- Closes the back of a humanoid robot's hollow head.
- Datum: the neck's axis, level with the shoulder on which the head stands.
- Front half: ends in a flat plane 31 mm behind the axis. Its rim there is a rounded oval about 104 mm wide, from 8 to 106 mm up, with a 2.5 mm wall.
- The front half has M3 threads at ±38 mm, 42 and 76 mm up, each at the bottom of a recess 7.5 mm wide and 1.5 mm deep.
- A lamp board inside is screwed on from behind at ±13 mm, 73 mm up, and must be reachable with this part off.
- Loads are a hand's push and handling.
- Quantity: 25 a year.

With the cap off, the whole rim is open and a screwdriver runs straight to the lamp board. The part therefore only has to close the head smoothly.

It continues the front half's surface and runs out about 20 mm behind the joint, with the same 2.5 mm wall. A domed shell with lugs inside suits powder printing in PA12, and 25 a year don't justify a mould. It is painted white with the seats masked.

Four lugs meet the threads in the front half. Each has a 7 mm pilot, 1.5 mm long, that enters its recess with 0.25 mm play all round. The pilots hold the cap in place while the screws go in. The screws have only 0.2 mm play in their 3.4 mm holes, less than the pilots have, so they set the final line, and the two skins can step by about 0.2 mm.

M3 x 8 screws go in from behind through 6.4 mm wells. Their heads seat 2.5 mm behind the joint, below the surface. The 4 mm of nylon under each head leaves 4 mm of screw for the thread.

The part in CadQuery (millimetres):

```python
"""Head rear. z runs up and y to the rear; the datum on the neck's axis lies at z = 804."""

import math
import cadquery as cq

HEAD = [(809, 24, 25, 24, 2), (813, 36, 36, 33, 2.2), (821, 47, 47, 42, 2.3), (832, 55, 54, 48, 2.4), (852, 59, 58, 51, 2.5), (875, 58, 56, 51, 2.9),
        (894, 54, 53, 46, 3.6), (906, 44, 45, 38, 3.6), (912, 30, 32, 26, 2.8), (915, 8, 9, 7, 2)]
WALL = 2.5
HEAD_SPLIT = 31
HEAD_SCREWS = [(x, z) for x in (-38, 38) for z in (846, 880)]


def row_at(rows, z):
    """The row at height z, on curves that pass through the given rows and never overshoot them."""
    rates = [[(v - u) / (b[0] - a[0]) for u, v in zip(a, b)] for a, b in zip(rows, rows[1:])]
    slopes = [rates[0], *([2 * p * q / (p + q) if p * q > 0 else 0 for p, q in zip(a, b)] for a, b in zip(rates, rates[1:])), rates[-1]]
    k = max(sum(row[0] <= z for row in rows[:-1]) - 1, 0)
    h = rows[k + 1][0] - rows[k][0]
    t = (z - rows[k][0]) / h
    return [(1 + 2 * t) * (1 - t) ** 2 * a + t * (1 - t) ** 2 * h * p + t * t * (3 - 2 * t) * b + t * t * (t - 1) * h * q
            for a, b, p, q in zip(rows[k], rows[k + 1], slopes[k], slopes[k + 1])]


def oval(z, half, fore, rear, n, count=28):
    """The points of one row, from the middle of the back round."""
    ways = [(-math.sin(2 * math.pi * k / count), math.cos(2 * math.pi * k / count)) for k in range(count)]
    ways = [(u, v, (abs(u) ** n + abs(v) ** n) ** (1 / n)) for u, v in ways]
    return [cq.Vector(half * u / full, (rear - fore) / 2 + (rear + fore) / 2 * v / full, z) for u, v, full in ways]


def closed(points):
    return cq.Wire.assembleEdges([cq.Edge.makeSpline(points, periodic=True, parameters=list(range(len(points) + 1)))])


def evenly(points, count):
    """Points at even steps along a fine line: a loft through uneven sections bulges."""
    run = [0]
    for a, b in zip(points, points[1:]):
        run.append(run[-1] + (b - a).Length)
    spots = [(max(sum(r <= s for r in run[:-1]) - 1, 0), s) for s in (run[-1] * k / (count - 1) for k in range(count))]
    return [points[i] + (points[i + 1] - points[i]) * ((s - run[i]) / (run[i + 1] - run[i])) for i, s in spots]


def lofted(fine, count, wall=0):
    """A smooth solid through rings of points. With wall it is the room inside, whose ends lie that far within the first and last ring."""
    rings = list(zip(*(evenly(line, count) for line in zip(*fine))))
    if wall:
        def inward(i, k):
            return (rings[min(i + 1, count - 1)][k] - rings[max(i - 1, 0)][k]).cross(rings[i][(k + 1) % len(rings[i])] - rings[i][k - 1]).normalized()

        inner = [[p + inward(i, k) * wall for k, p in enumerate(ring)] for i, ring in enumerate(rings)]
        for i, past in ((0, wall), (-1, -wall)):
            inner[i] = [cq.Vector(p.x, p.y, rings[i][0].z + past) for p in inner[i]]
        rings = inner
    return cq.Workplane(obj=cq.Solid.makeLoft([closed(list(ring)) for ring in rings]))


def skin(rows, count, wall=0):
    low, high = rows[0][0], rows[-1][0]
    return lofted([oval(*row_at(rows, low + (high - low) * k / 200)) for k in range(201)], count, wall)


# the lugs on which the head is parted
lugs = (
    cq.Workplane("XZ", origin=(0, HEAD_SPLIT - 12, 0))
    .pushPoints([(math.copysign(51.5, x), z) for x, z in HEAD_SCREWS])
    .rect(37, 10)
    .extrude(-41)
)
rear_half = cq.Workplane(origin=(0, HEAD_SPLIT, 800)).box(140, 39, 120, centered=(True, False, False))

pilots = cq.Workplane("XZ", origin=(0, HEAD_SPLIT, 0)).pushPoints(HEAD_SCREWS).circle(7 / 2).extrude(1.5)
head_bores = cq.Workplane("XZ", origin=(0, HEAD_SPLIT + 2.5, 0)).pushPoints(HEAD_SCREWS).circle(6.4 / 2).extrude(-25)
screw_holes = cq.Workplane("XZ", origin=(0, HEAD_SPLIT + 3, 0)).pushPoints(HEAD_SCREWS).circle(3.4 / 2).extrude(6)

cap = (
    skin(HEAD, 18)
    .cut(skin(HEAD, 18, WALL).cut(lugs))
    .intersect(rear_half)
    .union(pilots)
    .cut(head_bores)
    .cut(screw_holes)
)

result = cap
```
